Inside a sealed drive unit, one part holds the motor to the gear ring and gets rid of its heat. Depths are behind the gear ring's face, on the motor's side.

- Motor: 42 mm across, 50 long, 13 mm pilot, two M3 threads at ±12.5 mm. Its shaft is the centre.
- Gear ring: four 2.9 mm screws on a 46 mm square. Planet gears turn 0.4 mm in front of its face, so nothing may stand out there.
- The motor loses 6.4 W. The heat can leave through the plastic case's side walls, which are wet outside, 30.6 mm from the centre at 3 mm depth and leaning inward by 0.75°. Soft thermal pads of 44 × 32 × 1 mm are available.
- One unit of the two also carries a circuit board, its underside 33.5 mm above the centre on a 0.5 mm pad, with two M3 screws at ±10 mm, 39.6 mm deep.
- 8,000 a year.

Heat decides the material and the shape. A 3 mm sheet of 5052 aluminium conducts well and bends at an inner radius of 3 mm. Two wings, 32 mm wide and 45 long, fold back beside the motor, at 90.75° to follow the leaning walls. They stop 0.8 mm short of them, which squeezes the 1 mm pads. A third tab is a shelf for the board, with tapped holes; both units use the same plate.

The blank is pierced and cut in a die, then bent, countersunk and tapped. Reliefs 2.5 mm wide beside each tab keep the bends from tearing. The motor's screws are countersunk 0.2 mm below the face, because the planets pass 0.4 mm in front of it. The pilot hole is 13.1 mm and centres the motor in the plate. It doesn't centre the plate on the gears: the four 2.9 mm screws have 0.2 mm of play all round in their 3.3 mm holes, so with the pilot's 0.05 mm the motor's pinion can stand 0.25 mm off centre. These screws must therefore be tightened with the motor turning slowly, so that the planets centre the pinion.

The part in build123d (millimetres):

```python
"""Motor plate. The gear ring's face is at z = -37.4, the motor lies behind it towards -z, and y points up."""

import math
from functools import cache
from build123d import *

WALL = 2.5
DRAFT = 0.6  # degrees, on bosses and ribs
CLEAR_29 = 3.3
TUB_DRAFT = 0.75
CASE_X = 33.5
CASE_Z = (-101.5, -13)
RING_Z = (-37.4, -18.7)
RING_SCREWS = [(a * 23, b * 23) for a in (1, -1) for b in (1, -1)]
PLATE_T, PLATE_BEND, PLATE_HALF = 3, 3, 27.8  # the motor plate's sheet, inner radius and half width
TAB_W, TAB_RELIEF, WING_L, SHELF_L = 32, 2.5, 45, 40  # its wings and its shelf
WING_GAP = 0.8
BOARD_PAD = 0.5
MOTOR_Z = RING_Z[0] - PLATE_T
MOTOR_SCREWS = [(12.5, 0), (-12.5, 0)]
MOTOR_SCREW_SINK, PILOT_D = 0.2, 13.1  # the hole for the motor's pilot
BOARD_UP = 33.5
BOARD_MID, BOARD_SCREWS = -56, [(10, 21), (-10, 21)]  # on the board, y points away from the gears


def tan(degrees):
    return math.tan(math.radians(degrees))


def cone(d, z0, z1, at=(0, 0), draft=DRAFT):
    """A round that is d across at z0 and narrows towards z1."""
    base, h = Plane((*at, z0), x_dir=(-3, 4, 0), z_dir=(0, 0, z1 - z0)), abs(z1 - z0)
    return Solid.make_cone(d / 2, d / 2 - h * tan(draft), h, base) if draft else Solid.make_cylinder(d / 2, h, base)


def block(x0, x1, y0, y1, z0, z1):
    return Solid.make_box(abs(x1 - x0), abs(y1 - y0), abs(z1 - z0), Plane((min(x0, x1), min(y0, y1), min(z0, z1))))


def bosses(d, z0, z1, spots=((0, 0),), draft=DRAFT, on=(Plane.XY,), mode=Mode.ADD):
    add([plane * cone(d, z0, z1, at, draft) for plane in on for at in spots], mode=mode)


def holes(d, z0, z1, spots=((0, 0),), draft=0, on=(Plane.XY,)):
    bosses(d, z0, z1, spots, draft, on, Mode.SUBTRACT)


WING_X = CASE_X - WALL - WING_GAP - (CASE_Z[1] - MOTOR_Z + PLATE_BEND) * tan(TUB_DRAFT)
SHELF_UP = BOARD_UP - BOARD_PAD
TABS = [(0, WING_X - PLATE_T - PLATE_BEND, 90 + TUB_DRAFT, WING_L), (90, SHELF_UP - PLATE_T - PLATE_BEND, 90, SHELF_L),
        (180, WING_X - PLATE_T - PLATE_BEND, 90 + TUB_DRAFT, WING_L)]
BOARD = Pos(0, BOARD_UP, BOARD_MID) * Rot(X=-90)


def tab_face(way, start, angle):
    """The outer face of a tab's straight: x runs along it, z points outward."""
    return Rot(Z=way) * Pos(start, 0, MOTOR_Z - PLATE_BEND) * Rot(Y=angle) * Pos(Z=PLATE_BEND + PLATE_T)


@cache
def make_motor_plate():
    """Its wings lead the heat of motor and board to the case's wet walls, 5 K/W in all; its shelf carries the board."""
    half = TAB_W / 2
    with BuildPart() as plate:
        with BuildSketch(Plane.XY.offset(MOTOR_Z)):
            RectangleRounded(2 * PLATE_HALF, 2 * PLATE_HALF, PLATE_HALF - RING_SCREWS[0][0])
            for way, start, *_ in TABS:
                with Locations(Rot(Z=way) * Pos(start, 0)):
                    Rectangle(10, TAB_W + 2 * TAB_RELIEF, align=(Align.MIN, Align.CENTER), mode=Mode.SUBTRACT)
        extrude(amount=PLATE_T)
        for way, start, angle, length in TABS:
            root = Face(Wire.make_polygon([(start, y, z) for y, z in ((-half, MOTOR_Z), (half, MOTOR_Z), (half, RING_Z[0]), (-half, RING_Z[0]))]))
            add(Rot(Z=way) * Solid.revolve(root, angle, Axis((start, 0, MOTOR_Z - PLATE_BEND), (0, 1, 0))))
            add(tab_face(way, start, angle) * block(0, length, -half, half, -PLATE_T, 0))
        holes(PILOT_D, MOTOR_Z, RING_Z[0])
        holes(CLEAR_29, MOTOR_Z, RING_Z[0], RING_SCREWS)
        holes(3, 0, -5, BOARD_SCREWS, on=[BOARD])  # M3
        with Locations([(*at, RING_Z[0]) for at in MOTOR_SCREWS]):
            CounterSinkHole(1.7, 3.4 + MOTOR_SCREW_SINK, counter_sink_angle=90)
    return plate.part


result = make_motor_plate()
```
